Under the connector plate of a servo motor, dust and splash must be kept out of a pocket 55 x 47 mm, corner radius 5.5, and 1 mm deep, which a 3 mm aluminium plate covers metal to metal. With the pocket's centre as zero and y toward the shaft end, two 17 mm connector bodies pass through at x 14, y 10.5 and x -14, y -10.5, each over a 20 mm hole in the pocket's floor; two 8 mm tool holes also open there, one at x 14, y -0.5, where it runs into a 20 mm hole, and one at x 19.5, y -9, and eight small threaded holes pierce the plate round the connectors. The plate is held only outside the pocket and must not bow, and 3000 motors a year need one each.

There are many openings close together, so one full sheet seals better than separate rings: it has only the two connector holes, 17.5 mm each, and covers the tool holes and the plate's threads. Only the tool hole that runs into a 20 mm hole stays open by up to 1.75 mm at its edge; that is no leak, as both holes lead into the motor.

The gap is fixed at 1 mm by the pocket. Solid rubber squeezed over this area would push the plate up between its screws. Closed-cell silicone foam, 1.5 mm thick, is squeezed by a third with little force and does not soak up coolant.

The outline is 54.4 x 46.4 mm, 0.3 mm inside the pocket all round, so it drops in without catching under the plate's edge. At the narrowest place, 2.7 mm of foam still lies on metal between a 20 mm hole and the gasket's edge.

A steel-rule die cuts it from sheet.

The part in build123d (millimetres):

```python
"""Plate gasket. Closed-cell silicone foam, which the plate squeezes without bowing.

The origin lies 1.5 mm from the pocket's centre, toward the shaft end.
"""

from math import radians, tan
from build123d import *

FOAM = 1.5
CONNECTORS = [(14, 9), (-14, -12)]  # power, signal
POCKET_W, POCKET_L, POCKET_Y, POCKET_R = 55, 47, -1.5, 5.5  # for the gasket
TAIL_HOLE = 17.5


def square_of(pitch, centre=(0, 0)):
    return [(centre[0] + i * pitch / 2, centre[1] + j * pitch / 2) for i, j in ((1, 1), (-1, 1), (-1, -1), (1, -1))]


def lean(depth, angle):
    return depth * tan(radians(angle))


def posts(points, d, z0, z1, draft=0, mode=Mode.ADD, plane=Plane.XY):
    """Round bosses from z0 to z1, d across at z1."""
    with BuildSketch(plane.offset(z0) if z1 > z0 else plane.offset(z0).reverse()) as feet:
        with Locations(*[(x, y if z1 > z0 else -y) for x, y in points]):
            Circle(d / 2 + lean(abs(z1 - z0), draft))
    extrude(feet.sketch, abs(z1 - z0), taper=draft, mode=mode)


def holes(points, d, z0, z1, plane=Plane.XY):
    posts(points, d, z0, z1, mode=Mode.SUBTRACT, plane=plane)


def rounded_outline(corners):
    """A face from corners (x, y, radius)."""
    with BuildSketch() as outline:
        Polygon(*[c[:2] for c in corners], align=None)
        for x, y, r in corners:
            if r:
                fillet(outline.vertices().sort_by_distance((x, y, 0))[0], r)
    face = outline.sketch.face()
    return face if face.normal_at().Z > 0 else -face


def pocket_corners(inset=0):
    return [(i * (POCKET_W / 2 - inset), POCKET_Y + j * (POCKET_L / 2 - inset), max(POCKET_R - inset, 0)) for i, j in square_of(2)]


PLATE_GASKET_CORNERS = pocket_corners(0.3)

with BuildPart() as gasket:
    extrude(rounded_outline(PLATE_GASKET_CORNERS), FOAM)
    holes(CONNECTORS, TAIL_HOLE, 0, FOAM)

result = gasket.part
```
